The power cable of a small servo motor enters through this box on the motor's side. Heights are from the flat it sits on, lengths from the flat's front end, y from its middle.
- Flat: 39 long, 23 wide. M2 threads, 3 deep, at 11, y ±9.3, and at 35.7, y ±7.5. Heads of the motor's mounting screws pass at y ±12.8.
- Cable gland: M12 x 1.5, thread 6 long, 13 across flats, 4.7 high. Rigid parts may reach height 28.
- Inside: a connector 10 wide, from 14 to 30, up to height 8.1; its holder, 14 wide, from 27 to 30, up to 9.6; an earth lug from 11 to 21.5, up to 3.2.
- Seal: 1.5 ±0.15 rubber sheet, squeezed by 13 to 32%, inside the screws.
- IP65, cable pull, 10,000 a year.

A hollow box with a thick roof at one end suits die casting, here in A380. Walls lean 0.75° outside and 2° inside, and the rebate, screw holes and gland thread are machined.

The box covers the whole 39 x 23 flat and is 15 high. With the gland it reaches 19.7, well inside the 28. The gland stands at 8, forward of the connector, so the cores have length to bend. There the roof is 6 thick for the full thread; elsewhere it is 3.5, which leaves 11.5 of height inside. A round boss of radius 9, standing 1 past the front end, keeps about 2.8 of metal in front of the thread. The least is 1.5, beside the notches of the front screws.

The seal's rebate is 1.15 deep inside a 0.9 rim, which seats on the flat and so sets the squeeze at 23%. Only at the front of the boss, over 2.5 of width, does the rim hang just past the flat; the seal still has 1.5 of flat under it there. The M2 x 14 screws sit in notches 3.5 deep, outside the seal, and enter 2.5 into the body.

The part in build123d (millimetres):

```python
"""Power outlet.

x runs rearward from the middle of the flat's length, and z up from the flat.
HOUSING_FROM, HOUSING_TO and the names in _Z are lengths from the motor's mounting face, which lies 14 before the flat's front end.
"""

from math import copysign
from build123d import *

FRAME = 40
HOUSING_FROM = 14
HOUSING_TO = 53
CORE_DRAFT = 2
CAST_R = 0.55
LEAD_IN = 0.3
M2_CLEAR = 2.4
PAD_W = 23
REBATE = 1.15
RIM, OUTLET_WALL, REBATE_R, SCREW_RIM_R, SCREW_BOSS_R = 0.9, 2.5, 1.6, 2, 3.4
OUTLET_DRAFT, OUTLET_R = 0.75, 0.8
POWER_H, POWER_ROOF = 15, 3.5
POWER_LENGTH, POWER_Z = HOUSING_TO - HOUSING_FROM, (HOUSING_TO + HOUSING_FROM) / 2
POWER_SCREW_ROWS = [(25, 9.3), (49.7, 7.5)]  # length from the mounting face, and y
POWER_NOTCH_R, POWER_NOTCH_PLAY, POWER_NOTCH_DEPTH = 2.1, 0.3, 3.5
POWER_SCREWS = [(z - POWER_Z, j * y) for z, y in POWER_SCREW_ROWS for j in (-1, 1)]
POWER_GLAND_Z, GLAND_BOSS_R = 22, 9
POWER_GLAND = (12, 1.5, 6, 13, 2.4, 4.7)
DOWN = (Align.CENTER, Align.CENTER, Align.MAX)


def level(z):
    return Plane.XY.offset(z)


def drafted(sketch, height, angle, toward=(0, 0, 1)):
    """The sketch raised or lowered by height; going up, its walls lean in by angle."""
    with BuildPart() as prism:
        extrude(sketch, height, dir=toward)
        draft([face for face in prism.faces() if abs(face.normal_at().Z) < 0.01], level(sketch.bounding_box().min.Z), angle)
    return prism.part


def outlet_opening(length, width, screws, boss_at, wall, boss_r, corner_r):
    """What lies inside an outlet's walls and round its screw bosses; boss_at is the place of a gland that stands in a boss."""
    with BuildSketch() as opening:
        Rectangle(length - 2 * wall, width - 2 * wall)
        if boss_at:
            with Locations((boss_at, 0)):
                Circle(GLAND_BOSS_R - wall)
        for x, y in screws:
            if length / 2 - abs(x) < 2 * SCREW_BOSS_R:  # a boss in a corner runs into both walls
                with Locations((x + copysign(boss_r, x), y + copysign(boss_r, y))):
                    RectangleRounded(4 * boss_r, 4 * boss_r, boss_r, mode=Mode.SUBTRACT)
            else:
                SlotCenterPoint((x, y + copysign(boss_r, y)), (x, y), 2 * boss_r, mode=Mode.SUBTRACT)
        # in and out again rounds its corners
        offset(amount=-corner_r)
        offset(amount=corner_r)
    return opening.sketch


POWER_PLAN = (POWER_LENGTH, PAD_W, POWER_SCREWS, POWER_GLAND_Z - POWER_Z)


def outlet_mouth(plan):
    return outlet_opening(*plan, OUTLET_WALL, SCREW_BOSS_R, 1)


def outlet_rebate(plan, play=0):
    """The gasket's bed. It passes inside the screws, so these lie outside the seal."""
    return outlet_opening(*plan, RIM + play, SCREW_RIM_R + play, REBATE_R - play)


def outlet_core(mouth, depth):
    with BuildPart() as core:
        add(drafted(mouth, depth, CORE_DRAFT))
        fillet(core.faces().sort_by(Axis.Z)[-1].edges(), CAST_R)
    return core.part


def power_room():
    """Cored to the roof, and less deep under the gland, for the length of its thread."""
    with BuildSketch() as deep:
        add(outlet_mouth(POWER_PLAN))
        with Locations((POWER_GLAND_Z - POWER_Z + GLAND_BOSS_R, 0)):
            RectangleRounded(FRAME, PAD_W - 2 * OUTLET_WALL, 1, align=(Align.MIN, Align.CENTER), mode=Mode.INTERSECT)
    return outlet_core(outlet_mouth(POWER_PLAN), POWER_H - POWER_GLAND[2]) + outlet_core(deep.sketch, POWER_H - POWER_ROOF)


def outlet_shell(plan, height, room):
    length, width, _, boss_at = plan
    with BuildPart() as shell:
        with BuildSketch() as outline:
            RectangleRounded(length, width, OUTLET_R)
            if boss_at:
                with Locations((boss_at, 0)):
                    Circle(GLAND_BOSS_R)
        add(drafted(outline.sketch, height, OUTLET_DRAFT))
        chamfer(shell.faces().sort_by(Axis.Z)[-1].edges(), LEAD_IN)
        add(room, mode=Mode.SUBTRACT)
    return shell.part


def power_outlet_casting():
    with BuildPart() as casting:
        add(outlet_shell(POWER_PLAN, POWER_H, power_room()))
        # notches for the screw heads; the rear ones open to the end as well
        with BuildSketch(level(POWER_H - POWER_NOTCH_DEPTH)):
            for x, y in POWER_SCREWS:
                longer = POWER_NOTCH_R * (x > 0)
                with Locations((x + longer - POWER_NOTCH_PLAY * (x > 0), y + copysign(POWER_NOTCH_R, y))):
                    RectangleRounded(2 * (POWER_NOTCH_R + longer + POWER_NOTCH_PLAY), 4 * POWER_NOTCH_R, POWER_NOTCH_R)
        extrude(amount=POWER_NOTCH_DEPTH, taper=-CORE_DRAFT, mode=Mode.SUBTRACT)
    return casting.part


with BuildPart() as outlet:
    add(power_outlet_casting())
    extrude(outlet_rebate(POWER_PLAN), REBATE, dir=(0, 0, 1), mode=Mode.SUBTRACT)
    with Locations(*POWER_SCREWS):
        Hole(M2_CLEAR / 2)
    with Locations((POWER_GLAND_Z - POWER_Z, 0, POWER_H)):
        Cylinder(POWER_GLAND[0] / 2, POWER_GLAND[2] + POWER_GLAND[1], align=DOWN, mode=Mode.SUBTRACT)

result = outlet.part
```
